- A safety laser scanner hangs from this piece, window down, at the front of a driverless carrier.
- Datum: the centre of the scanner's mounting face; x across, y forward.
- Scanner: 78 x 78, 0.45 kg, with M3 threads, 8 deep, at (±18, ±18).
- Its plug, 12 in diameter, stands up from the same face at (0, -31) and must stay free.
- Four standoffs with M4 threads, 10 long, end level with that face at (±51, ±18). They stand on a shelf whose opening lets the scanner through.
- The scan must stay level: it watches 2.6 m ahead.
- Emergency stops of 1 m/s²; indoors.
- 300 a year.

The scanner's face and the standoffs' ends lie in one plane, so a flat plate does the job and no bend can tilt the scan. It is laser-cut from 3 mm 5052 aluminium and anodised.

The scanner weighs 4.4 N over a span of 102 between the standoffs, so strength doesn't matter. The thickness serves stiffness and screw length: an M3 x 8 passes through 3 and holds in 5 of the scanner's 8 mm of thread.

The plug sets the width. Its edge begins 25 behind the centre, and the plate ends at 24. The length of 116 leaves 7 outside the standoffs' centres. The holes are 4.5 and 3.4 with normal clearance, and the corners have a radius of 4.

The part in FreeCAD (millimetres):

```python
"""Scanner plate. Stands on four standoffs, so that the scanner hangs through the shelf, window down."""

import FreeCAD as App
import Part
from FreeCAD import Vector

SHELF_T = 3
LASER_Y = 420
LASER_SCREWS = [(x, y) for x in (-18, 18) for y in (-18, 18)]
LASER_POSTS = [(x, LASER_Y + y) for x in (-51, 51) for y in (-18, 18)]
METRIC = {3: (0.5, 3.4, 2.5, 5.5), 4: (0.7, 4.5, 3, 7), 5: (0.8, 5.5, 4, 8.5), 6: (1, 6.6, 5, 10), 8: (1.25, 9, 6, 13), 10: (1.5, 11, 8, 16)}
CLEAR = {d: row[1] for d, row in METRIC.items()}


def shifted(spots, by):
    return [(x + by[0], y + by[1]) for x, y in spots]


def holes(spots, diameter):
    """Round holes through the plate."""
    return [Part.makeCylinder(diameter / 2, SHELF_T + 2, Vector(x, y, -1)) for x, y in spots]


width = 2 * LASER_POSTS[-1][0] + 14
plate = Part.makeBox(width, 48, SHELF_T, Vector(-width / 2, -24, 0))
corners = [e for e in plate.Edges if abs(e.CenterOfMass.z - SHELF_T / 2) < 1e-6]
plate = plate.makeFillet(4, corners)
plate = plate.cut(holes(shifted(LASER_POSTS, (0, -LASER_Y)), CLEAR[4]))
plate = plate.cut(holes(LASER_SCREWS, CLEAR[3]))

result = plate
Part.show(result)
```
